One motor line has to pull two fingers of a powered glove, and either finger may stop first. Design the slider between them; 20 a year.

Origin: where the motor line meets the slider's rear face; x forward, y toward the side wall, z up. The 0.8 mm motor line ends in an eye and pulls back with 226 N. Both fingers share one 0.6 mm line, whose halves leave forward at y ±6. The wall, 1.5 mm thick with its inner face at y 14.5, has a slot 6.4 mm high that guides 51 mm of travel.

A 4 mm rod lies below, at y -6, z -6.25; a 10 mm bush on it stops the rear face, together with the slot's end, so that the motor can't cock the slider. A return spring pulls forward on the axis with 6 N. A 1.5 mm release cord comes up from below at y 2. A 3 x 1 mm magnet must face forward at y 11.

The fingers' line must slip round the slider under load, so I mill it from acetal, which needs no grease. The line lies in a U-shaped groove, 1.5 mm wide, round a nose of 5.25 mm radius. With friction of 0.1 the two pulls can differ by e^0.31, or 1.4 times. The line comes in through two closed 1.2 mm eyes, so it can't leave the slider when slack. But in a groove open above and below, a bend that rises 4.3 mm over each 9.7 mm half would need only 2 x 0.9 = 1.8 mm of slack to slip over the nose, where it jams. So I mill the groove from above and only 5 mm deep, which leaves a floor of 8 - 5 = 3 mm under the line. Over the line, a U-shaped strip of acetal, 1.5 mm wide and 3 mm high, fills the groove from end to end, flush with the upper face, and leaves the line 5 - 3 = 2 mm. Pins at the bend alone would let the line rise on either side of them. The strip is a piece of its own, milled from 3 mm sheet to the groove's outline. It is held by a steel pin, 1 x 4 mm, pressed in forward from the fork's floor at y 0, z 2.5; its 0.95 mm hole is drilled with the strip in place. A nylon leader then draws the line in through one eye, round the nose and out through the other.

The body is 20 mm long and 8 mm thick, which clears the rod by 0.25 mm while it is level. The 0.4 mm of play between shoulder, wall and washer would let it tip by about 1 mm there, so it can touch the rod and slide on it, which acetal does without grease. A 6 mm tongue runs in the wall's slot, with an M3 thread in its end for a washer outside.

The motor line's eye sits in a 3 mm fork, round a 3 mm pin that bears in both cheeks. The shorter one holds it over 5.2 mm: 113 / (3 x 5.2) = 7 MPa. In front, a web 2 mm thick takes the spring's hook. Cord and magnet have a hole each, the magnet's 0.1 mm tight.

CAD program (FreeCAD, mm):

```python
"""Equaliser. One line for two flexors is folded round its nose, so that either finger can stop on the object while the other closes. The groove has a floor under the line; a loose strip, which isn't drawn here, fills it over the line. The origin here is in the middle of the slider's length, 10 mm ahead of the brief's on the rear face."""

import FreeCAD as App
import Part
from FreeCAD import Vector

TENDON_WAY = 1.2
RELEASE_HOLE = 2
CHASSIS_T = 1.5
FLANGE_Y = 57
BLOCK_Y = (33.5, 53.5)
BLOCK_T = 6
MAGNET_HOLE = 2.9
MAGNET_DEPTH = 1.5
COLLAR_L = 0.5
SPOOL_FLANGE_T = 1
DRUM_W = 3
PIN_D = 3
LANE_Y = {lane: BLOCK_Y[0] + BLOCK_T + COLLAR_L + k * (SPOOL_FLANGE_T + DRUM_W) - DRUM_W / 2 for k, lane in enumerate(("flexor", "extensor"), 1)}
STRAND_PITCH = 12
MIDDLE_Y = sum(LANE_Y.values()) / 2
SLIDER_L = {"flexor": 20, "extensor": 16}
SLIDER_T, SLIDER_IN, TONGUE_T, SLIDER_PLAY = 8, 11, 6, 0.4
NOSE_X = 4
GROOVE_W = 1.5
GROOVE_LEG = 1
LINE_ROOM = 2  # height left for the line, between the groove's floor and the strip
STRIP_PIN_HOLE, STRIP_PIN_L = 0.95, 4  # for a 1 mm pin, pressed in
KEEPER_DEPTH = 9
LINE_PIN_X, FORK_X, KEEPER_X = [{lane: x - length / 2 for lane, length in SLIDER_L.items()} for x in (3, 4.75, 7.5)]  # from a slider's rear face
LINE_PIN_L = 18
FORK_W = 3
MAGNET_Y = 11
RELEASE_SPOT, HOOK_X, HOOK_HOLE, HOOK_WEB = (2, MIDDLE_Y - LANE_Y["flexor"]), 7, 2, 2  # in the equaliser: for the release cord, and for the return spring
SLIDER_OUT = {lane: FLANGE_Y - y - SLIDER_PLAY / 2 for lane, y in LANE_Y.items()}
TONGUE_OUT = {lane: out + CHASSIS_T + SLIDER_PLAY for lane, out in SLIDER_OUT.items()}


def open_slot(x, run, z, height):
    """A slot of the fork's width, with its round end centred at x; it runs out along x by run, which may be negative."""
    r = FORK_W / 2
    tip = x - r if run > 0 else x + r
    a, b = Vector(x, r, z), Vector(x, -r, z)
    c, d = Vector(x + run, -r, z), Vector(x + run, r, z)
    wire = Part.Wire([
        Part.Arc(a, Vector(tip, 0, z), b).toShape(),
        Part.LineSegment(b, c).toShape(),
        Part.LineSegment(c, d).toShape(),
        Part.LineSegment(d, a).toShape(),
    ])
    return Part.Face(wire).extrude(Vector(0, 0, height))


def slider(lane):
    """Its tongue runs in a slot of the side flange, behind a keeper washer; the drive line's eye is spliced round a pin across its fork."""
    length = SLIDER_L[lane]
    body = Part.makeBox(length, SLIDER_IN + SLIDER_OUT[lane], SLIDER_T, Vector(-length / 2, -SLIDER_IN, -SLIDER_T / 2))
    tongue = Part.makeBox(length, SLIDER_IN + TONGUE_OUT[lane], TONGUE_T, Vector(-length / 2, -SLIDER_IN, -TONGUE_T / 2))
    body = body.fuse(tongue).removeSplitter()
    body = body.cut(open_slot(FORK_X[lane], -length, -SLIDER_T, 2 * SLIDER_T))
    body = body.cut(Part.makeCylinder(1.5, KEEPER_DEPTH, Vector(KEEPER_X[lane], TONGUE_OUT[lane], 0), Vector(0, -1, 0)))  # M3
    body = body.cut(Part.makeCylinder(PIN_D / 2, LINE_PIN_L, Vector(LINE_PIN_X[lane], -SLIDER_IN, 0), Vector(0, 1, 0)))
    return body


length = SLIDER_L["flexor"]
equaliser = slider("flexor")

floor = -LINE_ROOM / 2
outer = (STRAND_PITCH + GROOVE_W) / 2
inner = (STRAND_PITCH - GROOVE_W) / 2
leg_x = NOSE_X + GROOVE_LEG
eye_x = leg_x + GROOVE_W / 2
p1, p2 = Vector(NOSE_X, outer, floor), Vector(NOSE_X, -outer, floor)
p3, p4 = Vector(leg_x, -outer, floor), Vector(leg_x, -inner, floor)
p5, p6 = Vector(NOSE_X, -inner, floor), Vector(NOSE_X, inner, floor)
p7, p8 = Vector(leg_x, inner, floor), Vector(leg_x, outer, floor)
groove = Part.Wire([
    Part.Arc(p1, Vector(NOSE_X - outer, 0, floor), p2).toShape(),
    Part.LineSegment(p2, p3).toShape(),
    Part.Arc(p3, Vector(eye_x, -STRAND_PITCH / 2, floor), p4).toShape(),
    Part.LineSegment(p4, p5).toShape(),
    Part.Arc(p5, Vector(NOSE_X - inner, 0, floor), p6).toShape(),
    Part.LineSegment(p6, p7).toShape(),
    Part.Arc(p7, Vector(eye_x, STRAND_PITCH / 2, floor), p8).toShape(),
    Part.LineSegment(p8, p1).toShape(),
])
equaliser = equaliser.cut(Part.Face(groove).extrude(Vector(0, 0, SLIDER_T)))  # from above only, so that a floor stays under the line

strip_pin = Part.makeCylinder(STRIP_PIN_HOLE / 2, FORK_W / 2 + STRIP_PIN_L, Vector(FORK_X["flexor"], 0, (SLIDER_T + LINE_ROOM) / 4), Vector(1, 0, 0))
equaliser = equaliser.cut(strip_pin)  # from the fork's floor, through the strip into the nose

for y in (-STRAND_PITCH / 2, STRAND_PITCH / 2):
    eye = Part.makeCylinder(TENDON_WAY / 2, length / 2 - NOSE_X - GROOVE_LEG, Vector(length / 2, y, 0), Vector(-1, 0, 0))
    equaliser = equaliser.cut(eye)  # closed eyes, which a slack line can't leave
equaliser = equaliser.cut(Part.makeCylinder(MAGNET_HOLE / 2, MAGNET_DEPTH, Vector(length / 2, MAGNET_Y, 0), Vector(-1, 0, 0)))

for z in (HOOK_WEB / 2, -HOOK_WEB / 2 - SLIDER_T):
    equaliser = equaliser.cut(open_slot(HOOK_X, length, z, SLIDER_T))  # leaves a web, into which the return spring is hooked
equaliser = equaliser.cut(Part.makeCylinder(HOOK_HOLE / 2, 2 * SLIDER_T, Vector(HOOK_X, 0, -SLIDER_T)))
equaliser = equaliser.cut(Part.makeCylinder(RELEASE_HOLE / 2, 2 * SLIDER_T, Vector(*RELEASE_SPOT, -SLIDER_T)))

result = equaliser.removeSplitter()
Part.show(result)
```
